Design the right-hand trailing arm that holds a hub motor under an indoor robot; ten a year. Origin: axle centre, at the arm's outer face; x outward, y ahead, z up.

- Axle: 16 mm, held from x −30 to 0, with a flat facing down at z −6.5. A 44 mm wide steel plate presses on the flat with four M6 at x −21 and −9, y ±13. Motor torque peaks at 8 N m.
- Pivot tube: 16 mm, at y 92, z −4, gripped from x −42 to −17. A vertical M5 at x −29.5 pins it.
- Spring: 20 mm outside, seated at z 8, at x −28, y 40. A fixed 12 mm post runs down through it; a 22 mm washer on the post stops the arm's underside.
- Rubber bumper, 12 mm across, on z 12 at x −9, y −31.

The arm swings 4.5° up and 7.7° down. The tyre, at x 33, may carry 150 N. The deck lies at z 26.

Axle groove, pivot bore and spring seat must keep their places to each other, so the arm is milled from one block of 6061-T6 in three set-ups.

The axle lies in a groove open below. The face beside it stops at z −5.5, 1 mm short of the flat, so the plate squeezes the axle and not the arm. Four M6 at 2 N m give about 6.7 kN; on half the 9.3 mm flat that holds some 31 N m, against 8. Only 4 mm of metal is left over the axle, so this clamp has to be tested.

The nose is 25 mm wide and slit 2 mm through the bore. The M5 draws the slit shut and also pins the tube.

A pocket 21 mm wide and 4 mm deep seats the spring. The hole below it is 16 mm, because the arm tilts about the upright post. The tail reaches back to y −38 to carry the bumper.

The part in OpenSCAD (millimetres):

```openscad
// Right arm.

$fn = 96;

TRACK = 516;
AXLE_D = 16;
AXLE_FLAT = 6.5;
AXLE_STEP = -33;
CLAMP_L = 30;
SEAT_X = TRACK / 2 + AXLE_STEP;
PIVOT_Y = 92;
PIVOT_Z = -4;
PIVOT_X = 172;
BEAM_D = 16;
BEAM_PLAY = 0.1;
LEAD_IN = 0.5;
BLOCK_W = 18;
BUSH_FLANGE = [26, 1.5];
END_FLOAT = 0.5;
ARM_TOP = 12;
SEAT_FACE = 1 - AXLE_FLAT;  // the face lies 1 short of the axle's flat, so that the plate squeezes the axle
NOSE_R = 12;
NOSE_W = 25;
NOSE_IN = PIVOT_X + BLOCK_W / 2 + BUSH_FLANGE[1] + END_FLOAT - SEAT_X;
NOSE_X = NOSE_IN + NOSE_W / 2;
NOSE_FROM = 54;
SLIT = 2;  // one M5 (5 N m) draws the slit shut, and passes through the beam as a cross pin
SLIT_FROM = 62;
PINCH_HOLE = 5.1;
TAIL_Y = -38;
TAIL_W = 18;
ARM_CORNER = 3;
ARM_ROOT = 8;
SPRING_AT = [-28, 40];
SPRING_POCKET = [21, 4];
POST_HOLE = 16;
GROOVE_PLAY = 0.1;
CLAMP_W = 44;
CLAMP_HOLES = [for (x = [-6, 6], y = [-13, 13]) [-CLAMP_L / 2 + x, y]];  // M6, drawn to 2 N m

ARM_BOTTOM = PIVOT_Z - NOSE_R;
NOSE_Y = PIVOT_Y + NOSE_R;
eps = 0.01;

// The arc that rounds corner p, on the way from a to b; p's third number is the radius.
function rounded(a, p, b) =
    let (
        u = [p.x - a.x, p.y - a.y],
        v = [b.x - p.x, b.y - p.y],
        d = u / norm(u),
        turn = atan2(u.x * v.y - u.y * v.x, u * v),
        side = sign(turn),
        r = p[2],
        centre = [p.x, p.y] - d * r * tan(abs(turn) / 2) + side * r * [-d.y, d.x],
        start = atan2(d.y, d.x) - side * 90,
        steps = ceil($fn * abs(turn) / 360)
    )
    [for (i = [0:steps]) centre + r * [cos(start + turn * i / steps), sin(start + turn * i / steps)]];

// A polygon; a corner's third number rounds it.
module outline(corners) {
    n = len(corners);
    polygon([
        for (i = [0:n - 1])
            each rounded(corners[(i + n - 1) % n], corners[i], corners[(i + 1) % n])
    ]);
}

// The right arm from above: tail, axle seat, spring seat and nose.
module arm_plan() {
    seat = CLAMP_W / 2;
    nose = NOSE_IN + NOSE_W;
    outline([
        [-TAIL_W, TAIL_Y, ARM_CORNER],
        [0, TAIL_Y, ARM_CORNER],
        [0, seat + 4, ARM_ROOT],
        [nose, SLIT_FROM - 4, ARM_ROOT],
        [nose, NOSE_Y, ARM_CORNER],
        [NOSE_IN, NOSE_Y, ARM_CORNER],
        [NOSE_IN, seat + 8, ARM_ROOT],
        [-CLAMP_L, seat - 2, ARM_ROOT],
        [-CLAMP_L, -seat - 2, ARM_CORNER]
    ]);
}

// Axle groove, beam bore and slit, seen along x.
module bores() {
    translate([0, -GROOVE_PLAY / 2]) {
        circle(d = AXLE_D + GROOVE_PLAY);
        translate([-(AXLE_D + GROOVE_PLAY) / 2, -AXLE_D])
            square([AXLE_D + GROOVE_PLAY, AXLE_D]);
    }
    translate([PIVOT_Y, PIVOT_Z]) {
        circle(d = BEAM_D + BEAM_PLAY);
        square([2 * (PIVOT_Y - SLIT_FROM), SLIT], center = true);
    }
}

module arm() {
    difference() {
        translate([0, 0, ARM_BOTTOM])
            linear_extrude(ARM_TOP - ARM_BOTTOM)
                arm_plan();

        translate([-SEAT_X / 2, NOSE_FROM - SEAT_X, SEAT_FACE - NOSE_R])
            cube([SEAT_X, SEAT_X, NOSE_R]);

        translate([NOSE_IN - eps, 0, 0])
            rotate([90, 0, 90])
                linear_extrude(-NOSE_IN + 2 * eps)
                    bores();

        translate([NOSE_IN - eps, PIVOT_Y, PIVOT_Z])
            rotate([0, 90, 0])
                cylinder(
                    h = 2 * LEAD_IN + BEAM_PLAY / 2 + eps,
                    r1 = (BEAM_D + BEAM_PLAY) / 2 + LEAD_IN + eps,
                    r2 = BEAM_D / 2 - LEAD_IN
                );

        for (p = CLAMP_HOLES)
            translate([p.x, p.y, ARM_BOTTOM - eps])
                cylinder(h = ARM_TOP - ARM_BOTTOM + 2 * eps, r = 3);

        translate([SPRING_AT.x, SPRING_AT.y, ARM_BOTTOM - eps])
            cylinder(h = ARM_TOP - ARM_BOTTOM + 2 * eps, d = POST_HOLE);
        translate([SPRING_AT.x, SPRING_AT.y, ARM_TOP - SPRING_POCKET[1]])
            cylinder(h = SPRING_POCKET[1] + eps, d = SPRING_POCKET[0]);

        translate([NOSE_X, PIVOT_Y, PIVOT_Z])
            cylinder(h = ARM_TOP - PIVOT_Z + eps, r = 2.5);
        translate([NOSE_X, PIVOT_Y, ARM_BOTTOM - eps])
            cylinder(h = NOSE_R + eps, d = PINCH_HOLE);
    }
}

arm();
```
